- Gives a toy's infrared keypad its 27 keys in one piece. Datum: top face of the circuit board, which has an open contact under each key.
- Front panel: its underside is 1.2 mm and its face 3.0 mm above the board. The key holes are 14 of 15.5 x 6.7 mm in rows on the line of the pegs and 9.2 and 18.3 mm below it, two clusters of five, 36 mm to each side and 20.5 mm above it, and three on the middle line.
- Each key closes its contact with a bought carbon pill, 4 mm across and 0.4 mm thick, after about half a millimetre of travel, and springs back.
- Two 2.2 mm pegs, 100 mm apart, pass from the panel to the board.
- A 3 mm indicator lamp, 3.8 mm across its collar, stands on the board on the middle line, 36.8 mm above the line of the pegs.
- Ribs round the board leave 114 mm by 62.6 mm.
- Thumb presses, sticky fingers, crumbs. Air under a key must not slow it.
- 100,000 a year.

A single silicone sheet replaces 27 key caps and their springs, and it closes the panel against crumbs. The sheet is 1.35 mm thick, so the panel squeezes it by 0.15 mm and holds it flat.

Round each key the underside is hollowed, leaving a web 1 mm wide and 0.4 mm thick. The key hangs on this web, which bends under the thumb and lifts the key again. The carbon pill sits in a 5 mm boss under the key, 0.65 mm above the board as moulded, and stands 0.15 mm out of the rubber so that it touches first. The panel presses the webs down by 0.15 mm, and the keys with them, which leaves 0.5 mm of travel. A pill moulded at 0.5 mm would keep only 0.35 mm.

The lower key of each cluster and the row key below it stand only 2.2 mm apart. Two webs of 1 mm would leave a wall of 0.2 mm between their hollows, too thin to mould soundly or to carry the webs. On these facing sides the webs are therefore 0.7 mm wide and 0.3 mm thick, which leaves a wall of 0.8 mm, as elsewhere in the clusters.

A closed hollow would act as an air cushion. Channels, 1.5 mm wide and 0.4 mm deep, therefore run along the rows, across the clusters and up the middle to the mat's edge. In the row on the pegs' line, however, both ends of the channel run into a peg, which leaves only 0.1 mm round it for the air of four keys. The channels that run up through the two clusters therefore start at this row, and its air leaves through them. The middle channel would not do for this: between the row's two inner keys it would leave strips only 0.45 mm wide beside their hollows.

Pressed down by the panel, the keys rise 1.65 mm above it, with 0.25 mm of clearance in their holes. The pills are laid in the mould, and the silicone is pressed and cured on to them. Two 2.4 mm holes fit the pegs.

The part in build123d (millimetres):

```python
"""Key mat. The board's top face lies at z = 3.2, and the line of the pegs at y = -3.5."""

import math
from build123d import *

WALL = 1.8
DRAFT = 1.0
FAR = 45  # the air channels are drawn to twice this, past the mat's edge
CLEAR_D = 2.4
PANEL_Z = 6.2
KEY_TOP = 8
KEY_MAT, MAT_T = [(0, -26.6), (56.5, -26.6, 2), (56.5, 29, 2), (51, 34.6, 1), (20, 34.6, 1), (17, 29.5, 1), (0, 29.5)], 1.35
MAT_SQUEEZE, KEY_WEB, KEY_TRAVEL, PILL_D, PILL_T = 0.15, (1, 0.4), 0.5, 4, 0.4
KEY_VENT_W, KEY_VENT_DEEP = 1.5, 0.4  # air channels in the mat's underside
KEY_PEGS = [(-50, -3.5), (50, -3.5)]
KEY_CLUSTER = (36, 17)
KEY_ROWS = ((-3.5, (9.7, 36)), (-12.7, (27, 45)), (-21.8, (9, 27, 45)))
KEY_SIZE = (15, 6.2)
NEAR_WEB, NEAR_SIDES = (0.7, 0.3), ((-0.4, 7.5), (1.8, 13))  # the web where a row key and a cluster's lower key face each other; y and half length of these two sides


def point(axes, a, b, c):
    return Vector(*({axes[0]: a, axes[1]: b, axes[2]: c}[k] for k in "XYZ"))


def rise(length, angle=DRAFT):
    return abs(length) * math.tan(math.radians(angle))


def outline(axes, corners, w, inset=0):
    """A closed wire through corners (u, v) or (u, v, radius) at height w."""
    flat = [Vector(c[0], c[1]) for c in corners]
    hand = math.copysign(1, sum(a.cross(b).Z for a, b in zip(flat, flat[1:] + flat[:1])))
    spans = []
    for k, corner in enumerate(corners):
        come, go = (flat[k] - flat[k - 1]).normalized(), (flat[(k + 1) % len(flat)] - flat[k]).normalized()
        bend = math.atan2(come.cross(go).Z, come.dot(go))
        tip = flat[k] + Vector(0, 0, hand).cross(come + go) * (inset / (1 + come.dot(go)))
        radius = max(corner[2] - inset * math.copysign(1, bend * hand), 0.15) if len(corner) > 2 else 0
        back = radius * math.tan(abs(bend) / 2)
        spans.append([point(axes, p.X, p.Y, w) for p in (tip - come * back, tip + (go - come).normalized() * radius * (1 / math.cos(bend / 2) - 1), tip + go * back)])
    edges = []
    for span, following in zip(spans, spans[1:] + spans[:1]):
        if (span[0] - span[2]).length > 1e-6:
            edges.append(Edge.make_three_point_arc(*span))
        edges.append(Edge.make_line(span[2], following[0]))
    return Wire(edges)


def stack(axes, corners, *levels):
    """The outline carried through levels (w, inset): a drafted or bevelled block."""
    return Solid.make_loft([outline(axes, corners, w, inset) for w, inset in levels], ruled=True)


def block(axes, corners, w0, w1, inset=0, draft=DRAFT):
    """An outline at w0 that narrows toward w1; with a negative draft it widens."""
    return stack(axes, corners, (w0, inset), (w1, inset + rise(w1 - w0, draft)))


def box(u0, u1, v0, v1, radius=0):
    return [(u, v, radius)[:3 if radius else 2] for u, v in ((u0, v0), (u1, v0), (u1, v1), (u0, v1))]


def both_sides(half):
    """A symmetric outline from its right half."""
    half = [c for c, near in zip(half, [half[1], *half[:-1]]) if c[0] or c[1] != near[1]]
    return [*half, *((-c[0], *c[1:]) for c in half[::-1] if c[0])]


def spun(axes, at, *profile):
    """A body of revolution through at = (u, v), from (radius, w) pairs."""
    points = [point(axes, at[0] + r, at[1], w) for r, w in ((0, profile[0][1]), *profile, (0, profile[-1][1]))]
    return Solid.revolve(Face(Wire.make_polygon(points)), 360, Axis(points[0], point(axes, 0, 0, 1)))


def rod(axes, at, d, w0, w1):
    return spun(axes, at, (d / 2, w0), (d / 2, w1))


MAT_Z = PANEL_Z - WALL - MAT_T + MAT_SQUEEZE


def key_outlines():
    """The 27 keys."""
    w, h = KEY_SIZE[0] / 2, KEY_SIZE[1] / 2
    keys = [box(s * x - w, s * x + w, y - h, y + h, 1) for y, xs in KEY_ROWS for x in xs for s in (-1, 1)]
    tall = [(4.5, 7.7), (13, 13.4), (13, 15.2), (-13, 15.2), (-13, 13.4), (-4.5, 7.7)]
    wide = [(8.4, -4), (15.6, -9.4), (18, -8.4), (18, 8.4), (15.6, 9.4), (8.4, 4)]
    for x in (-KEY_CLUSTER[0], KEY_CLUSTER[0]):
        cluster = [box(-5.6, 5.6, -4.9, 4.9), *([(u, s * v) for u, v in tall] for s in (1, -1)), *([(s * u, v) for u, v in wide] for s in (1, -1))]
        keys += [[(x + u, KEY_CLUSTER[1] + v, 0.8) for u, v in key] for key in cluster]
    middle = ([(10.5, 19), (13, 22), (10.5, 26.5)], [(0, 6), (11, 11), (10, 16)], [(7, -15.8), (10.5, -9.6)])  # demonstration, voice and stop
    return keys + [[(u, v, 0.8) for u, v in both_sides(key)] for key in middle]


def key_middles():
    return [(sum(c[0] for c in key) / len(key), sum(c[1] for c in key) / len(key)) for key in key_outlines()]


def pill_places():
    return [Pos(*at, MAT_Z + MAT_SQUEEZE + KEY_TRAVEL) for at in key_middles()]  # the panel presses the keys down by the squeeze


def make_carbon_pill():
    """Moulded into the underside of a key."""
    with BuildPart() as pill:
        Cylinder(PILL_D / 2, PILL_T, align=(Align.CENTER, Align.CENTER, Align.MIN))
    return pill.part


def key_vents():
    """Outlines of the channels that let the air under every key out to the mat's edge: along the rows, across both clusters and up the middle.."""
    half, (x, y), out = KEY_VENT_W / 2, KEY_CLUSTER, 2 * FAR
    return [*(box(-out, out, row - half, row + half) for row, _ in KEY_ROWS),
            *(box(s * x / 2, s * out, y - half, y + half) for s in (-1, 1)),
            *(box(column - half, column + half, start, out) for column, start in ((-x, KEY_ROWS[0][0]), (0, y / 2), (x, KEY_ROWS[0][0])))]  # the pegs block the first row's ends, so its air leaves through the clusters


def near_sides():
    """Outlines of the narrower webs between each cluster and the row key below it, and of the walls between their hollows."""
    web, (low, short), (high, long) = NEAR_WEB[0], *NEAR_SIDES
    columns = (-KEY_CLUSTER[0], KEY_CLUSTER[0])
    webs = [corners for x in columns for corners in (box(x - short, x + short, low, low + web), box(x - long, x + long, high - web, high))]
    return webs, [box(x - long - KEY_WEB[0], x + long + KEY_WEB[0], low + web, high - web) for x in columns]


with BuildPart() as mat:
    add(block("XYZ", both_sides(KEY_MAT), MAT_Z, MAT_Z + MAT_T, draft=0))
    add([stack("XYZ", key, (MAT_Z + MAT_T, 0), (KEY_TOP - 0.4, 0.05), (KEY_TOP, 0.45)) for key in key_outlines()])
    add([block("XYZ", key, MAT_Z, MAT_Z + MAT_T - KEY_WEB[1], -KEY_WEB[0], 0) for key in key_outlines()], mode=Mode.SUBTRACT)  # each key hangs on a thin web
    webs, walls = near_sides()
    add([block("XYZ", wall, MAT_Z, MAT_Z + MAT_T - NEAR_WEB[1], draft=0) for wall in walls])
    add([block("XYZ", web, MAT_Z, MAT_Z + MAT_T - NEAR_WEB[1], draft=0) for web in webs], mode=Mode.SUBTRACT)
    add([block("XYZ", vent, MAT_Z, MAT_Z + KEY_VENT_DEEP, draft=0) for vent in key_vents()], mode=Mode.SUBTRACT)
    add([rod("XYZ", at, PILL_D + 1, MAT_Z + MAT_SQUEEZE + KEY_TRAVEL + 0.15, MAT_Z + MAT_T) for at in key_middles()])
    add([place * make_carbon_pill() for place in pill_places()], mode=Mode.SUBTRACT)
    add([rod("XYZ", at, CLEAR_D, 0, KEY_TOP) for at in KEY_PEGS], mode=Mode.SUBTRACT)

result = mat.part
```
